Two of these guard the bow of a 100 kg underwater vehicle when it comes down nose first, so 40 are needed a year. Each is fixed under a 20 mm plastic floor that can be drilled up to 140 mm behind its bow edge, and must reach at least 170 mm ahead of that edge; the ground lies 18 mm below the floor's underside, and a side frame stands 60 mm outboard of the skid's midline. Keep holes clear of the frame's screw and its 12 mm barrel nut, which lie in the floor 52 mm behind the bow edge and reach 28 mm in from the frame. Half the vehicle's weight, 500 N, may press up on the tip of one skid, on a quay or in sea water.

The 18 mm under the floor sets the bar: 16 mm round 316, bent into a loop with a 51 mm centreline radius. The loop is 118 mm wide, stays 1 mm inside the frame and reaches 189 mm ahead of the floor. A closed round nose slides over stones where two bar ends would dig in.

The load bends both legs most at the floor's edge: 500 × 181 / 2 / 402 = 113 MPa, against about 205 MPa for the steel.

Each leg is tapped M6 at 65 and 130 mm behind that edge. A hole right at the edge would cut the section modulus from 402 to about 177 mm³ and bring 256 MPa, so the holes stay well back. Screws come down through the floor into the bar, and nothing hangs below it.

The bar is bent first and drilled afterwards, so the holes keep their spacing. The ends are chamfered 1 mm.

The model, in build123d:

```python
"""Skid. The origin is the centre of the bend, at mid-height of the bar: 130 mm ahead of the floor's bow edge and 8 mm below its underside. y points aft, z up."""

import functools
from collections import namedtuple
from build123d import *

X, Y, Z = Vector(1, 0, 0), Vector(0, 1, 0), Vector(0, 0, 1)
PITCH = {3: 0.5, 4: 0.7, 5: 0.8, 6: 1, 8: 1.25}
Drilling = namedtuple("Drilling", "at along d depth tap pitch tap_depth head_d head_depth countersink", defaults=[0] * 6)


def tapped(at, along, m, length, pitch=None):
    pitch = pitch or PITCH[m]
    return Drilling(Vector(at), Vector(along), round(m - pitch, 1), length + 2.5 * pitch, m, pitch, length)


SKID_D = 16
SKID_R = 51
SKID_LEG = 275
SKID_BOLTS = [195, 260]  # well behind the floor's edge, where the bar bends most


def facing(at, z_dir, x_dir=None):
    return Plane(at, x_dir=x_dir, z_dir=z_dir).location


SKID_HOLES = [tapped((x, y, SKID_D / 2), -Z, 6, SKID_D + 2) for x in (-SKID_R, SKID_R) for y in SKID_BOLTS]


def outline(corners, plane=Plane.XY, inset=0):
    """A sketch through the corners, each rounded or chamfered as its third entry says."""
    with BuildSketch() as sketch:
        with BuildLine():
            Polyline(*(corner[:2] for corner in corners), close=True)
        make_face()
        for u, v, (treat, size) in (corner for corner in corners if len(corner) == 3):
            treat(sketch.vertices().sort_by_distance((u, v, 0))[0], size)
        if inset:
            offset(amount=-inset)
    face = sketch.face()
    return plane * (face if face.normal_at().Z > 0 else -face)


@functools.cache
def drill_body(d, depth, tap, pitch, tap_depth, head_d, head_depth, countersink):
    top = [(d / 2, 0)]
    if tap:
        top = [(tap / 2, 0), (tap / 2, tap_depth), (d / 2, tap_depth)]
    if head_d:
        top = [(head_d / 2, 0), (head_d / 2, head_depth), (d / 2, head_depth)]
    if countersink:
        top = [(countersink / 2, 0), (d / 2, (countersink - d) / 2)]
    return Solid.revolve(outline([(0, 0), *top, (d / 2, depth), (0, depth + 0.3 * d)], Plane.XZ), 360, Axis.Z)


def drill(holes):
    add([facing(hole.at, hole.along) * drill_body(*hole[2:]) for hole in holes], mode=Mode.SUBTRACT)


with BuildPart() as skid:
    with BuildLine():
        Line((SKID_R, SKID_LEG), (SKID_R, 0))
        ThreePointArc((SKID_R, 0), (0, -SKID_R), (-SKID_R, 0))
        Line((-SKID_R, 0), (-SKID_R, SKID_LEG))
    with BuildSketch(Plane((SKID_R, SKID_LEG, 0), x_dir=X, z_dir=Y)):
        Circle(SKID_D / 2)
    sweep()
    chamfer(skid.edges().group_by(Axis.Y)[-1], 1)
    drill(SKID_HOLES)

result = skid.part
```
